- Closes the bottom of a wall-hung converter, carries its three fans and lets their air in. It must come out downward with the fans on it.
- Datum: centre line x, depth from the wall, and the plate's inner face, with distances measured downward.
- Chassis flanges bear on the inner face: M4 screws at x ±221, depths 32 and 140.
- Fans 120 square stand on the inner face at x −145, 0 and 145, depth 69; M4 holes 105 square. Their leads share one plug.
- The cover surrounds the plate: inner sides 477.6 apart, front at depth 188.8, front corners bevelled 40 wide by 23 deep. Its M5 side screws are 12.5 down, at depths 16 and 112. It draws off forward; until then its lower lip lies under the plate, from depth 155 to the front.
- The case's bottom edge is 29.5 down.
- No opening wider than 12 mm.
- Fans weigh 1 kg; knocks of 5 g. 1,200 a year.

The inlets repeat 108 times, which suits a turret punch with a single slot tool. The sheet is 1.5 mm galvanised steel, bent after punching.

Every slot is 5 × 36 mm, well under the 12 mm limit, so the plate is its own finger guard. Each fan has rows of 11, 14 and 11 slots, roughly following its round mouth, with 3 mm webs. That opens 36 × 175 = 6,300 mm² a fan.

The cover screws lie below the plate, so an ear turns down at each side. It reaches 21.5 mm and has 6.4 mm holes for pressed M5 nuts. Front and rear edges turn up into the case by 10 mm and stiffen the sheet between its screws.

The fans' holes are 5.4 mm, for pressed M4 nuts. Four clearance holes of 4.8 mm are all that tie the plate to the chassis. The cover must come off first, as its screws hold the ears and its lip lies under the plate. Then the fans' plug is parted, and four screws release plate and fans together.

The model, in CadQuery:

```python
"""Fan plate."""

from math import radians, tan
import cadquery as cq

T, BEND_R, PLAY = 1.5, 1.5, 0.2  # all steel sheet but the cover
KNEE = T + BEND_R
WIDTH = 480
DEPTH = 190
COVER_T = 1.2
BEVEL = 40
BEVEL_ANGLE = 30
COVER_SCREW_END, COVER_SCREW_DEPTHS = 17, (16, 112)
EAR_END = 8
FAN_RECESS = 28
EAR_X = WIDTH / 2 - COVER_T - PLAY
CHASSIS_X = 233
BACK = 1.5
LIP = 10
EAR_DEPTH, LIP_X = 150, 185
END_SCREWS = [(s * (CHASSIS_X - 12), -depth) for s in (-1, 1) for depth in (32, 140)]
VENT, VENT_PITCH = (5, 36), (8, 39)
FAN_HOLES = 105
FAN_DEPTH = 69
FAN_XS = (-145, 0, 145)
INLETS = [((x, -FAN_DEPTH + row * VENT_PITCH[1]), columns) for x in FAN_XS for row, columns in ((-1, 11), (0, 14), (1, 11))]
CLINCH = {4: (5.4, 7.9, 2), 5: (6.4, 8.7, 2), 6: (8.7, 11, 4)}  # shank, body, height


def case_line(inset, start):
    """Sides, bevels and front in plan, inset from the cover's outside, from the depth start."""
    x = WIDTH / 2 - inset
    heel = DEPTH - BEVEL * tan(radians(BEVEL_ANGLE)) - inset * tan(radians(45 - BEVEL_ANGLE / 2))
    toe = WIDTH / 2 - BEVEL - inset * tan(radians(BEVEL_ANGLE / 2))
    right = [(toe, inset - DEPTH), (x, -heel), (x, -start)]
    return [(-x, y) for x, y in reversed(right)] + right


def folded(plane, edge, inward, tip, start, end):
    """Bent sheet: from its tip to the plate, its outer face at edge, drawn from start to end along the plane's normal."""
    outer, inner, knee = (0, T, KNEE) if tip > 0 else (T, 0, T - KNEE)
    bend, tail = edge + inward * KNEE, edge + inward * 2 * KNEE
    return (
        cq.Workplane(plane)
        .workplane(offset=start)
        .moveTo(edge, tip)
        .lineTo(edge, knee)
        .tangentArcPoint((bend, outer), relative=False)
        .lineTo(tail, outer)
        .lineTo(tail, inner)
        .lineTo(bend, inner)
        .tangentArcPoint((edge + inward * T, knee), relative=False)
        .lineTo(edge + inward * T, tip)
        .close()
        .extrude(end - start)
    )


def end_plate(vents, recess):
    """Closes one end of the case. Its ears take the cover screws; z = 0 is its inner face."""
    rear, front = BACK + T + 0.5, DEPTH - COVER_T - 0.5
    slots = [(x + (i - (columns - 1) / 2) * VENT_PITCH[0], y) for (x, y), columns in vents for i in range(columns)]
    plate = (
        cq.Workplane("XY")
        .polyline(case_line(COVER_T + PLAY + KNEE, rear + KNEE))
        .close()
        .extrude(T)
        .moveTo(0, -DEPTH)
        .rect(WIDTH, 2 * (DEPTH - front + KNEE))
        .cutThruAll()
        .pushPoints(slots)
        .slot2D(VENT[1], VENT[0], 90)
        .cutThruAll()
    )
    for s, y in ((-1, -front), (1, -rear)):
        plate = plate.union(folded("XZ", s * EAR_X, -s, T + recess - EAR_END, rear + KNEE, EAR_DEPTH))
        plate = plate.union(folded("YZ", y, -s, -LIP, -LIP_X, LIP_X))
    cover_screws = (
        cq.Workplane("YZ")
        .pushPoints([(-depth, T + recess - COVER_SCREW_END) for depth in COVER_SCREW_DEPTHS])
        .circle(CLINCH[5][0] / 2)
        .extrude(WIDTH / 2, both=True)
    )
    return plate.cut(cover_screws).pushPoints(END_SCREWS).circle(4.8 / 2).cutThruAll()


fan_screws = [
    (x + i * FAN_HOLES / 2, -FAN_DEPTH + j * FAN_HOLES / 2)
    for x in FAN_XS for i in (-1, 1) for j in (-1, 1)
]
result = (
    end_plate(INLETS, FAN_RECESS)
    .pushPoints(fan_screws)
    .circle(CLINCH[4][0] / 2)
    .cutThruAll()
)
```
